Each corner of a vacuum gripper has a head that holds two suction cups. This one serves the left-hand corners.

Datum: the corner of the gripper's plate, on its lower face; x outward, y away from the plate, z down toward the sheet.

- Plate: 30 mm thick, filling x and y below 0, with its upright corner rounded to 12 mm. Two M10 screws come down through it at x -23 and -93, y -22, reaching 15 mm below it.
- Cups: two bellows cups, 80 mm across, on M10 nipples 8 mm long. They seat at z 40.
- Supply: one non-return valve with an M12 thread 8 mm long, entering from the inner end, pointing outward. Both cups hang on it.
- Load: the cups pull up to 0.3 kN each. Sheets sometimes knock the outer end.
- The air path must not leak.

600 a year.

Leaks are the main risk, so the air runs inside one solid block and not through fittings. I mill it from 6061-T6, 190 x 120 x 70 mm.

A single 10.2 mm hole is drilled 139 mm in from the inner end. It stops just past the second cup, so the outer end stays closed and needs no plug. The valve screws into its mouth. Two short holes from the M10 cup threads meet it. The cups are 84 mm apart, which leaves 4 mm between their rims.

The block is cut away 30 mm deep to take the plate's corner. What remains wraps round both edges, with a 37 mm lug at the outer end that takes knocks in place of the screws. The inside corner has a 10 mm radius and clears the plate's 12 mm one. The two M10 threads are 18 mm deep and pass well beside the air hole.

The price is mass: about 3.7 kg a head.

The part in build123d (millimetres):

```python
"""Left head.

The origin is the middle of the block, level with the plate's upper face. The brief's datum lies at (58, -15, 30); the axes point the same way.
"""

import math
from typing import NamedTuple
from build123d import *

X, Y, Z, ORIGIN = Vector(1, 0, 0), Vector(0, 1, 0), Vector(0, 0, 1), Vector(0, 0, 0)
CUT = Mode.SUBTRACT
PITCH = {3: 0.5, 4: 0.7, 5: 0.8, 6: 1, 8: 1.25, 10: 1.5, 12: 1.75, 16: 2, 20: 2.5, 24: 2}  # M24 is fine
TAP_DRILL = {3: 2.5, 4: 3.3, 5: 4.2, 6: 5, 8: 6.8, 10: 8.5, 12: 10.2, 16: 14, 20: 17.5, 24: 22}


class Bolts(NamedTuple):
    """A screwed joint: points on its face, the way to the heads, and the screws. through: the tapped wall, if they pass it."""
    points: list
    way: Vector
    size: int
    grip: float
    length: int
    through: float = 0

    @property
    def depth(self):
        return self.through or math.ceil(self.length - self.grip + 2 * PITCH[self.size])

    @property
    def drilled(self):
        return self.through or self.depth + math.ceil(2 * PITCH[self.size])

    def moved(self, place):
        return self._replace(points=[point(place, p) for p in self.points], way=heading(place, self.way))


def at(origin, way=Z):
    """The place of a round piece whose Z points along way."""
    return Plane(origin, x_dir=Y if abs(way.X) > 0.9 else X, z_dir=way).location


def point(place, p=ORIGIN):
    return (place * Pos(p)).position


def heading(place, way):
    return point(place, way) - point(place)


def grid(xs, ys, zs):
    return [Vector(x, y, z) for x in xs for y in ys for z in zs]


def both(half, middle=0):
    return [middle - half, middle + half]


BEAM_Z = 410
GRIPPER_BEAM = (60, 60, 5, 10)
WING_Z = BEAM_Z + GRIPPER_BEAM[1] / 2
WING_T = 30
GRIP_HEAD, HEAD_CORNER, HEAD_EDGE, HEAD_LUG = (190, 120, 70), 12, 4, (37, 45)  # a solid block, rebated over a corner of the gripper's plate, here called the wing; the lug is left at its outer end
GRIP_HEADS = {side: [Pos(side * x, y, WING_Z) for x, y in ((497, -135), (460, 150))] for side in (-1, 1)}
HEAD_BOLTS = Bolts(grid(both(35), [-37], [WING_T]), -Z, 10, WING_T, 45)
GALLERY_Z = 50
CUP_PORTS, CUP_PORT_DEPTH = Bolts(grid(both(42), [-10], [GRIP_HEAD[2]]), Z, 10, 0, 8), GRIP_HEAD[2] - GALLERY_Z - 1
HEAD_INLETS = {side: Bolts([Vector(-side * GRIP_HEAD[0] / 2, CUP_PORTS.points[0].Y, GALLERY_Z)], -X * side, 12, 0, 8) for side in GRIP_HEADS}
GALLERY = TAP_DRILL[12], GRIP_HEAD[0] / 2 + CUP_PORTS.points[1].X + 2


def figure(corners):
    """A polygon; a corner (u, v, radius) is rounded."""
    with BuildSketch() as sketch:
        turn = sum(a[0] * b[1] - b[0] * a[1] for a, b in zip(corners, [*corners[1:], corners[0]]))
        Polygon(*[c[:2] for c in corners][::1 if turn > 0 else -1], align=None)
        for u, v, radius in (c for c in corners if len(c) == 3):
            fillet(sketch.vertices().sort_by_distance((u, v))[0], radius)
    return sketch.sketch


def oblong(length, width, radius=0, middle=(0, 0)):
    corners = [(middle[0] + u * length / 2, middle[1] + v * width / 2) for u, v in ((-1, -1), (1, -1), (1, 1), (-1, 1))]
    return figure([(*c, radius) for c in corners] if radius else corners)


def prism(sketch, plane, start, end, taper=0, mode=Mode.ADD):
    """Extrudes a sketch between two heights above a plane."""
    return extrude(plane.offset(start) * sketch, abs(end - start), plane.z_dir * (1 if end > start else -1), taper=taper, mode=mode)


def turned(profile, origin=ORIGIN, way=Z, mode=Mode.ADD):
    """Revolves a profile of (radius, height) about a line."""
    return revolve(at(origin, way) * (Plane.XZ * figure(profile)), Axis(origin, way), mode=mode)


def lathed(*profile):
    with BuildPart() as part:
        turned(profile)
    return part.part


def blind(mouth, way, d, depth):
    """A drilled hole with its point."""
    turned([(0, 0), (d / 2, 0), (d / 2, depth), (0, depth + 0.3 * d)], mouth, way, CUT)


def tap(*joints):
    holes = []
    for b in joints:
        r, core = b.size / 2, TAP_DRILL[b.size] / 2
        hole = lathed((0, 0), (r, 0), (r, -b.depth), *([] if b.through else [(core, -b.depth), (core, -b.drilled)]), (0, -b.drilled))
        holes += [at(p, b.way) * hole for p in b.points]
    add(holes, mode=CUT)


def head_rebate(side):
    """Two corners of it; it runs out at the inner end and the -Y side."""
    length, width, _ = GRIP_HEAD
    return Vector(side * (length / 2 - HEAD_LUG[0]), HEAD_LUG[1] - width / 2, WING_T), Vector(-side * (length / 2 + 12), -width / 2 - 12, WING_T)


with BuildPart() as head:
    prism(oblong(*GRIP_HEAD[:2], HEAD_CORNER), Plane.XY, 0, GRIP_HEAD[2])
    chamfer(head.faces().filter_by(Plane.XY).edges(), HEAD_EDGE)
    a, b = head_rebate(1)
    prism(oblong(a.X - b.X, a.Y - b.Y, 10, tuple((a + b) / 2)), Plane.XY, 0, WING_T, mode=CUT)
    tap(HEAD_BOLTS)
    tap(CUP_PORTS, HEAD_INLETS[1])
    for p in CUP_PORTS.points:
        blind(p, -Z, TAP_DRILL[CUP_PORTS.size], CUP_PORT_DEPTH)
    blind(HEAD_INLETS[1].points[0], X, *GALLERY)

result = head.part
```
